- End wall of a pick robot's head. It carries the outer ends of two shafts and anchors a levelling rod.
- Datum: midway between the shaft axes, on the inner face; x across, y up, z outward.
- Left shaft at x -106: bearing 60 x 85 x 13 from z 0, then an end disc to z 21, which must stay below the outer face.
- Right shaft at x 106: bearing 50 x 80 x 16 at z 7.5, floating 0.5 each way under a ring with eight M4 on a 91 circle.
- Top plate's underside at y 117: M12 screws at x ±56 and ±167, 8 mm dowels at ±111, all at z 12.
- Spine behind, 24 thick, reaching z 2.5 plus a 0.5 shim; M12 threads at x 0, y 90, 22 and -51.
- Corner blocks behind: M12 threads at (±127, 90).
- Rod pin at (-151, 106): 20 mm pressed foot at z 22, M8 bolt.
- Brake stop: 5 kN per bearing, 3 kN at the rod.
- 20 a year.

The two bearings set the thickness. On the left, 13 mm of bearing and 8 of disc must stay below the face, and 24 mm leaves 3 to spare. On the right, a seat 17 deep gives the bearing its float and leaves a 7 mm lip behind it. The same 24 mm leaves 6 on each side of the M12 threads in the top edge.

I mill it from 6061 plate in three set-ups. At 364 mm wide and reaching 75 below the axes, it keeps at least 30 mm from the 85 mm bore to the side and bottom edges. Below the bore an 8 mm fixture hole interrupts that, with 17.5 of metal above it and 7 under it. The lower corners are rounded to R70.

A groove 24.6 wide and 3 deep takes the spine's end. It leaves 0.3 each side, so the dowels alone place the plate, yet it backs the screws against side thrust. Counterbores 13 deep sink the M12 heads. The rod's foot has a 20 mm seat, 2 deep, with an M8 thread through the plate. Extra 7 and 8 mm holes take fixtures.

The part in build123d (millimetres):

```python
"""Front plate. Its outer face looks along +z; the origin lies between the shoulder axes."""

import math
from build123d import *

SHOULDER_X = 106  # from the middle to each shaft's axis, the shoulder
UPPER_LEVER = (-45, 106)  # rod pin, from the left shaft's axis
PITCH = {3: 0.5, 4: 0.7, 5: 0.8, 6: 1, 8: 1.25, 10: 1.5, 12: 1.75, 16: 2}
TAP_DRILL = {3: 2.5, 4: 3.3, 5: 4.2, 6: 5, 8: 6.8, 10: 8.5, 12: 10.2, 16: 14}
CLEARANCE = {3: 3.4, 4: 4.5, 5: 5.5, 8: 9, 12: 13.5}
COUNTERBORE = {5: 10, 8: 14, 12: 20}
RUN_OUT = 3  # pitches drilled below a blind thread
LEAD_IN = 0.5
DOWEL_D = 8
DOWEL_DEPTH = 14
HEAD_W = 364
TOP_T = 28
TOP_Z = 145  # ceiling face above the shoulder axes
UNDER_Z = TOP_Z - TOP_T
BORE_DEPTH = 13  # counterbores of the M12 screws
HEAD_TAP = 27  # thread depth of the head's M12 screws


def mirrored(*points):
    """The points and their images in both axes."""
    return sorted({(sx * x, sy * y) for x, y in points for sx in (1, -1) for sy in (1, -1)})


def circle_of(diameter, count, start=90):
    return [(diameter / 2 * math.cos(a), diameter / 2 * math.sin(a)) for a in (math.radians(start + 360 * k / count) for k in range(count))]


END_T = 24
END_SCREW_X, END_DOWEL_X = (56, 167), 111
BOTTOM_Z = -75  # of end plates and spine
END_R, END_CHAMFER = 70, 2
SPINE_END_Z = (90, 22, -51)
BLOCK_END_SCREW = (127, 90)
FACE_SCREWS = [(0, z) for z in SPINE_END_Z] + [(s * BLOCK_END_SCREW[0], BLOCK_END_SCREW[1]) for s in (1, -1)]
ANCHOR = (SHOULDER_X - UPPER_LEVER[0], UPPER_LEVER[1])  # drilled on both sides, used on the left
SPOT_D, SPOT_DEPTH = 20, 2  # seat of a rod sleeve's foot, H7
GAUGE_Z = 64  # fixture holes, this far above the axes; the 8 mm ones also as far below
GAUGE_HOLES, GAUGE_D = mirrored((SHOULDER_X, GAUGE_Z)), 8
SPARE_HOLES, SPARE_D = [(s * x, GAUGE_Z) for x in (156, 173) for s in (1, -1)], 7
SPINE_T = 24
SPINE_GROOVE, SPINE_LET_IN = SPINE_T + 0.6, 3  # the groove holds the spine's shim, and backs the screws against side thrust on the spine from the arms' stops
LEFT_BEARING, RIGHT_BEARING = (60, 85, 13), (50, 80, 16)  # 6912 and 6010
END_FLOAT = 0.5  # each way, on the right: the gearbox alone locates a shaft line, and all outer rings slide in H7 seats
RIGHT_SEAT_DEPTH = RIGHT_BEARING[2] + 2 * END_FLOAT
RING_BORE = 72
RING_PCD = 91
RING_SCREWS = 8
RING_TAP = 11
UP = (Align.CENTER, Align.CENTER, Align.MIN)
DOWN = (Align.CENTER, Align.CENTER, Align.MAX)


def face_at(origin, normal, x_dir=(1, 0, 0)):
    return Plane(origin, x_dir=x_dir, z_dir=normal)


def drilled(face, points, d, depth):
    with Locations(*[face.location * Pos(*p) for p in points]):
        Cylinder(d / 2, depth, align=DOWN, mode=Mode.SUBTRACT)


def drill_depth(size, depth):
    return depth + RUN_OUT * PITCH[size]


def tapped(face, points, size, depth):
    drilled(face, points, size, depth)
    drilled(face, points, TAP_DRILL[size], drill_depth(size, depth))


def counterbored(face, points, size, depth, through):
    drilled(face, points, CLEARANCE[size], through)
    drilled(face, points, COUNTERBORE[size], depth)


def mouth(face, points, d, size=LEAD_IN):
    """Lead-in chamfer of a bore."""
    with Locations(*[face.location * Pos(*p) for p in points]):
        Cone(d / 2, d / 2 + size, size, align=DOWN, mode=Mode.SUBTRACT)


def end_outline():
    with BuildSketch() as outline:
        with Locations((0, BOTTOM_Z)):
            Rectangle(HEAD_W, UNDER_Z - BOTTOM_Z, align=(Align.CENTER, Align.MIN))
        fillet(outline.vertices().group_by(Axis.Y)[0], END_R)
    return outline.sketch


def ring_screws(hand):
    return [(hand * SHOULDER_X + x, y) for x, y in circle_of(RING_PCD, RING_SCREWS)]


END_EDGE_SCREWS, END_EDGE_DOWELS = mirrored(*[(x, 0) for x in END_SCREW_X]), mirrored((END_DOWEL_X, 0))
END_ANCHORS = [(s * ANCHOR[0], ANCHOR[1]) for s in (1, -1)]

outer, edge = Plane.XY.offset(END_T), face_at((0, UNDER_Z, END_T / 2), (0, 1, 0))
left, right = [(-SHOULDER_X, 0)], [(SHOULDER_X, 0)]
with BuildPart() as plate:
    extrude(end_outline(), END_T)
    chamfer(plate.faces().sort_by(Axis.Z)[-1].edges().sort_by(Axis.Y)[:-1], END_CHAMFER)
    Box(SPINE_GROOVE, HEAD_W, SPINE_LET_IN, align=UP, mode=Mode.SUBTRACT)
    drilled(outer, left, LEFT_BEARING[1], END_T)
    mouth(outer, left, LEFT_BEARING[1])
    drilled(outer, right, RIGHT_BEARING[1], RIGHT_SEAT_DEPTH)
    drilled(outer, right, RING_BORE, END_T)
    mouth(outer, right, RIGHT_BEARING[1])
    tapped(outer, ring_screws(1), 4, RING_TAP)
    counterbored(outer, FACE_SCREWS, 12, BORE_DEPTH, END_T)
    drilled(outer, END_ANCHORS, SPOT_D, SPOT_DEPTH)
    drilled(outer, END_ANCHORS, 8, END_T)  # M8
    drilled(outer, GAUGE_HOLES, GAUGE_D, END_T)
    drilled(outer, SPARE_HOLES, SPARE_D, END_T)
    tapped(edge, END_EDGE_SCREWS, 12, HEAD_TAP)
    drilled(edge, END_EDGE_DOWELS, DOWEL_D, DOWEL_DEPTH)

result = plate.part
```
